- Closes the motor box on a robot's elbow and serves as the mounting deck for what stands on it.
- Datum: centre of the lid, x along the forearm, y across.
- Box: opening 250 × 250 mm, centred at (−5, 0). M8 threads at (−55, ±134), (45, ±134) and (±145, ±45).
- Hopper bracket: four M8 screws at x = 0 and 100, y = −24 and 0, reaching 13 mm in. It passes on up to 400 N m about y when the hopper hits its stop.
- Tube support: M6 at (78, −110) and (122, −90), 15 mm in.
- Water union: M6 at (0, −110) and (44, −90), 7 mm in.
- Tube clamp: M6 at (−130, 0) and (−110, 0), 8 mm in.
- Spray outside, motors and belts inside. Weight counts.
- Yearly need: 100.

Ten screws have to find thread in this lid, the longest 15 mm deep, while it spans a 250 mm opening. A 20 mm plate gives them room without inserts. In 6061-T6 it weighs about a third of a steel one, out on the elbow where that matters.

The hopper's 400 N m splits to both sides of the opening. On a strip 250 mm wide and 20 mm thick, 200 N m makes about 12 MPa, so threads and stiffness set the thickness, not strength.

At 330 × 304 mm the lid leaves 18 mm or more from the centres of its fixing holes to the edge. The union's and clamp's threads stay blind; those for the bracket and the tube support go through. The outline is laser-cut, the holes are drilled and tapped in a jig, and black anodising protects the surface.

CAD program (build123d, mm):

```python
"""Elbow lid."""

import math
from dataclasses import dataclass
from functools import cache
from build123d import *

def on_z(z, way=1, x=0, y=0):
    return Plane((x, y, z), (1, 0, 0), (0, 0, way))


def polar(radius, angle, about=(0, 0)):
    return about[0] + radius * math.cos(math.radians(angle)), about[1] + radius * math.sin(math.radians(angle))


def ring(pcd, count, first=0):
    return tuple(polar(pcd / 2, first + 360 * k / count) for k in range(count))


def corners(w, h, x=0, y=0):
    return tuple((x + i * w / 2, y + j * h / 2) for i, j in ((-1, -1), (1, -1), (1, 1), (-1, 1)))


PITCH = {3: 0.5, 4: 0.7, 5: 0.8, 6: 1, 8: 1.25, 10: 1.5, 12: 1.75, 16: 2, 20: 2.5, 24: 3}  # ISO 261
CLEARANCE = {3: 3.4, 4: 4.5, 5: 5.5, 6: 6.6, 8: 9, 10: 11, 12: 13.5, 16: 17.5, 20: 22, 24: 26}  # ISO 273
CAP_HEAD = {3: (5.5, 2.5), 4: (7, 3), 5: (8.5, 4), 6: (10, 5), 8: (13, 6), 10: (16, 8), 12: (18, 10), 16: (24, 14), 20: (30, 17), 24: (36, 19)}  # ISO 4762: head, key
EDGE_BREAK = 0.3  # off the cut edges that a hand meets
CONE_DEPTH = 0.5 / math.tan(math.radians(30))  # of a 60 degree cone, for each mm of diameter


@dataclass(frozen=True, eq=False)
class Drilling:
    """Like holes that go into a plane. thread: depth tapped at diameter d; sunk: a counterbore's diameter and depth; cone: the mouth of a 60 degree seat."""
    plane: Plane
    points: tuple
    d: float
    depth: float
    thread: float = 0
    fine: float = 0
    reamed: bool = False
    flat: bool = False
    sunk: tuple = ()
    cone: float = 0

    @property
    def pitch(self):
        return self.fine or PITCH[self.d]

    @property
    def core(self):
        return round(self.d - self.pitch, 2) if self.thread else self.d

    def threads(self):
        at = self.plane.from_local_coords
        return [{"male": False, "d": self.d, "pitch": self.pitch, "from": list(at((*p, 0))), "to": list(at((*p, -self.thread)))} for p in self.points if self.thread]


@dataclass(frozen=True, eq=False)
class Bolts:
    """Cap screws whose thread starts at a plane and whose heads bear one grip above it."""
    name: str
    plane: Plane
    points: tuple
    d: int
    length: int
    grip: float

    def tapped(self, plane=None, through=0):
        thread = through + 2 * PITCH[self.d] if through else self.length - self.grip + 2 * PITCH[self.d]
        return Drilling(plane or self.plane, self.points, self.d, thread + 2 * PITCH[self.d], thread)

    def clear(self, plane=None, depth=0, sunk=0):
        plane = plane or self.plane.offset(self.grip + sunk)
        return Drilling(plane, self.points, CLEARANCE[self.d], (depth or self.grip + sunk) + 0.5, sunk=(CAP_HEAD[self.d][0] + 2, sunk) if sunk else ())

    def screws(self, frame=Location()):
        return [frame * self.plane.location * Pos(*p, self.grip) * make_cap_screw(self.d, self.length) for p in self.points]

    def under_heads(self, frame, washer=None):
        return [frame * self.plane.location * Pos(*p, self.grip - (washer or WIDE_WASHER[self.d])[2]) for p in self.points]


def steps(start, *runs):
    """(diameter, z) points of plain steps, each given as (diameter, where it ends)."""
    ends = [start, *(z for _, z in runs)]
    return tuple(p for (d, z), before in zip(runs, ends) for p in ((d, before), (d, z)))


BOX_TOP = 187
LID = (330, 304, 20)
LID_X = 20
LID_SCREWS = Bolts("Lid screw", on_z(BOX_TOP, 1, LID_X), corners(100, 268, -5) + corners(290, 90), 8, 35, LID[2])
WIDE_WASHER = {5: (15, 5.3, 1.2), 6: (18, 6.4, 1.6), 8: (24, 8.4, 2)}  # DIN 9021: outside, bore, thickness
UNION = (70, 36, 48)
UNION_SCREWS = Bolts("Union screw", on_z(0), ((-22, -10), (22, 10)), 6, 55, UNION[2])
TUBE_CLAMP = (37, 30, 27)  # DIN 3015, group 1
TUBE_CLAMP_SCREWS = Bolts("Tube clamp screw", on_z(0), ((-10, 0), (10, 0)), 6, 35, TUBE_CLAMP[2])
LID_CLAMP_AT = (-100, 0)
LID_TOP = BOX_TOP + LID[2]
LINE_Y = -100
LID_UNION_X = 42
SUPPORT_X = 82
SUPPORT = (168, 36, 46, 10, 84)  # length, width, height, sole, where the tower starts
SUPPORT_SCREWS = Bolts("Tube support screw", on_z(LID_TOP, 1, SUPPORT_X, LINE_Y), ((16, -10), (60, 10)), 6, 25, SUPPORT[3])
BOOM_Y = -68
BOOM_T = 12
BOOM_SCREWS = Bolts("Boom screw", on_z(LID_TOP), corners(100, 24, 70, BOOM_Y + 56), 8, 25, BOOM_T)


def outline(points, radius=0):
    """A face through points (x, y) or (x, y, corner radius)."""
    if sum(a[0] * b[1] - b[0] * a[1] for a, b in zip(points, (*points[1:], points[0]))) < 0:
        points = points[::-1]
    with BuildSketch() as sketch:
        Polygon(*(p[:2] for p in points), align=None)
        for p in points:
            if r := p[2] if len(p) > 2 else radius:
                fillet(sketch.vertices().sort_by_distance((*p[:2], 0))[0], r)
    return sketch.face()


def prism(face, plane, amount, taper=0, mode=Mode.ADD):
    return extrude(plane * face, abs(amount), plane.z_dir * math.copysign(1, amount), taper=taper, mode=mode)


def spin(points, plane=Plane.XY, mode=Mode.ADD):
    """Revolves a section of (radius, height) about the plane's normal."""
    return revolve(plane.location * (Plane.XZ * outline(points)), Axis(plane.origin, plane.z_dir), mode=mode)


def break_edges(part, thickness):
    """Chamfers a sheet's cut edges on both sides; screw holes stay as cut."""
    sides = [face for face in part.faces() if not any(math.isclose(edge.length, thickness, abs_tol=0.01) for edge in face.edges())]
    edges = [edge for face in sides for wire in face.wires() if wire.length > 100 for edge in wire.edges()]
    chamfer([edge for edge in edges if edges.count(edge) == 1], EDGE_BREAK)


def drill(*drillings):
    """Tapped holes stand at their major diameter; blind ones end in the drill's point of 118 degrees."""
    for hole in drillings:
        stages = [*([hole.sunk] if hole.sunk else []), *([(hole.d, hole.thread)] if hole.thread else []), (hole.core, hole.depth)]
        tip = hole.depth + (0 if hole.flat else 0.3 * hole.core)
        wall = ((hole.cone, 0), *steps(CONE_DEPTH * (hole.cone - hole.d), *stages)) if hole.cone else steps(0, *stages)
        tool = spin([(0, 0), *((d / 2, -z) for d, z in wall), (0, -tip)], mode=Mode.PRIVATE)
        add([hole.plane.location * Pos(*p) * tool for p in hole.points], mode=Mode.SUBTRACT, clean=False)


def through(bolts):
    return CLEARANCE[bolts.d], bolts.points


LID_HOLES = [
    LID_SCREWS.clear(on_z(LID[2])),
    BOOM_SCREWS.tapped(on_z(LID[2], 1, -LID_X), LID[2]),
    SUPPORT_SCREWS.tapped(on_z(LID[2], 1, SUPPORT_X - LID_X, LINE_Y), LID[2]),
    UNION_SCREWS.tapped(on_z(LID[2], 1, LID_UNION_X - LID_X, LINE_Y)),
    TUBE_CLAMP_SCREWS.tapped(on_z(LID[2], 1, LID_CLAMP_AT[0] - LID_X, LID_CLAMP_AT[1])),
]


def hexagon(across_flats):
    return outline(ring(across_flats / math.cos(math.radians(30)), 6))


@cache
def make_cap_screw(d, length):
    head, key = CAP_HEAD[d]
    with BuildPart() as part:
        spin(((0, -length), (d / 2 - 0.6, -length), (d / 2, 0.6 - length), (d / 2, 0), (head / 2, 0), (head / 2, 0.9 * d), (0.44 * head, d), (0, d)))
        prism(hexagon(key), on_z(d), -0.55 * d, mode=Mode.SUBTRACT)
    return part.part


def at(frame, plane, z=0, turned_by=0):
    return frame * plane.location * Pos(0, 0, z) * Rot(0, 0, turned_by)


face = outline(corners(*LID[:2]), 4)
thickness = LID[2]
holes = ()
drillings = LID_HOLES
brushed = True

with BuildPart() as part:
    with BuildSketch():
        add(face)
        for d, points in holes:
            with Locations(*points):
                Circle(d / 2, mode=Mode.SUBTRACT)
    extrude(amount=thickness)
    if brushed:
        break_edges(part, thickness)
    drill(*drillings)

result = part.part
```
